- Turns the tower of a small water-driven arm through 61° on its base. Datum: the turning axis; the arm points along -y.
- An M3 screw is the axle. The underside rides on a ring 36 mm across.
- Two tower plates, 2.5 mm thick with 25 mm between them, stand parallel to y. Each has two tabs 10 mm long, centred at y = ±8.
- The turning cylinder's M3 pin is at radius 40 mm, 43° from +x toward +y. It pushes with up to 20 N and pulls with 10 N.
- The arm's overturning moment is 0.16 N m.
- Indoor air and splashes. Quantity: 5,000 a year.

A full disc out to the drive pin would be over 80 mm across, mostly unused. I cut a 58 mm disc with a single lug from 2.5 mm plywood by laser.

The lug is 10 mm wide and round-ended, with 3.4 mm of wood round its 3.2 mm hole. It stands 11 mm proud of the disc at the pin. A 20 N push bends its root with 220 N mm, or 5 MPa over a 10 x 2.5 mm section.

Four slots, 10.2 x 2.6 mm, take the tower plates. Their outer corners lie 20 mm from the axis, which leaves 9 mm of rim. The centre hole is 3.2 mm and turns directly on the screw.

CAD program (CadQuery, mm):

```python
"""Turntable."""

from math import cos, radians, sin
import cadquery as cq

T = 2.5  # basswood model plywood, sanded; set to each batch as measured (2.3 to 2.7), and every slot and stack follows
SLOT_PLAY = 0.1  # across the sheet, for glue
TAB_PLAY = 0.2  # along a tab
PIVOT_HOLE = 3.2  # runs on an M3 screw
TAB = 10
DISC_D = 58
LUG_R, LUG_W, LUG_ANGLE = 40, 10, 43
GAP = 25  # between the cheeks
CHEEK_TAB_X = 8


def polar(length, angle):
    return length * cos(radians(angle)), length * sin(radians(angle))


lug = (
    cq.Workplane("XY")
    .center(*polar(LUG_R / 2, LUG_ANGLE))
    .slot2D(LUG_R + LUG_W, LUG_W, LUG_ANGLE)
    .extrude(T)
)

disc = (
    cq.Workplane("XY")
    .circle(DISC_D / 2)
    .extrude(T)
    .union(lug)
    .faces(">Z")
    .workplane(origin=(0, 0, 0))
    .rarray(GAP + T, 2 * CHEEK_TAB_X, 2, 2)
    .rect(T + SLOT_PLAY, TAB + TAB_PLAY)
    .cutThruAll()
    .pushPoints([(0, 0), polar(LUG_R, LUG_ANGLE)])
    .hole(PIVOT_HOLE)
)

result = disc
```
